Two of these close the lid of a wall-mounted isolator, so we need 100,000 a year. They stand outside the seal, in rain and wash-down. Measure from the seat for the head, at the bottom of an 11.8 mm well in the lid. The seat is 3 mm thick with an 8.2 mm hole, and the hollow beneath it is 10 mm wide. An M8 × 1.25 brass insert, 9.5 mm long, begins 28 mm below the seat. If the switch is left ON, the lid stops 8 mm short of closing, and the screw must not reach the thread then. Once undone it has to stay in the lid, held by a 7 × 1 mm O-ring behind its thread. Fitters tighten it to 0.8 N·m with a cross-head driver.

The screw lives in the wet, so it is stainless steel. It is cold headed with its cross recess, and the thread is rolled.

Its length under the head is 35.5 mm: 28 mm to the insert and 7.5 mm into it. That gives six turns of thread, yet falls short when the lid is held 8 mm off.

Only the last 10 mm is threaded. The shank above is 7.2 mm, close to the pitch diameter of M8 × 1.25, so the rolled thread rises to 8 mm from the same blank. The O-ring sits on this shank behind the thread. At about 9 mm outside it can't follow the thread through the 8.2 mm hole, so the screw stays with the lid.

The 11 mm head clears the well by 0.4 mm all round. Strength decides nothing: 0.8 N·m gives about 0.8 / (0.2 × 0.008) = 500 N, or 14 MPa on the thread's 36.6 mm².

CAD program (OpenSCAD, mm):

```openscad
// Lid screw.

$fn = 96;

LID_HEAD_D = 11;
LID_HEAD_H = 3.5;
LID_HEAD_EDGE = 0.4;
LID_CROSS = [7, 1.5];
LID_CROSS_H = 2;
LID_THREAD = 8;
LID_SCREW_L = 35.5;
LID_THREAD_L = 10;
WAIST_D = 7.2;
eps = 0.01;

// An outline from its right half, listed upward.
function symmetric(half) = concat(
    half,
    [for (i = [len(half) - 1 : -1 : 0]) if (half[i][0] != 0) [-half[i][0], half[i][1]]]
);

module cross_outline(span, width) {
    a = span / 2;
    b = width / 2;
    c = span / 4;
    polygon(symmetric([[b, -a], [b, -c], [c, -b], [a, -b], [a, b], [c, b], [b, c], [b, a]]));
}

shank = LID_THREAD_L - LID_SCREW_L;

difference() {
    rotate_extrude()
        polygon([
            [0, -LID_SCREW_L],
            [LID_THREAD / 2, -LID_SCREW_L],
            [LID_THREAD / 2, shank],
            [WAIST_D / 2, shank],
            [WAIST_D / 2, 0],
            [LID_HEAD_D / 2, 0],
            [LID_HEAD_D / 2, LID_HEAD_H - LID_HEAD_EDGE],
            [LID_HEAD_D / 2 - LID_HEAD_EDGE, LID_HEAD_H],
            [0, LID_HEAD_H]
        ]);
    translate([0, 0, LID_HEAD_H - LID_CROSS_H])
        linear_extrude(LID_CROSS_H + eps)
            cross_outline(LID_CROSS[0], LID_CROSS[1]);
}
```
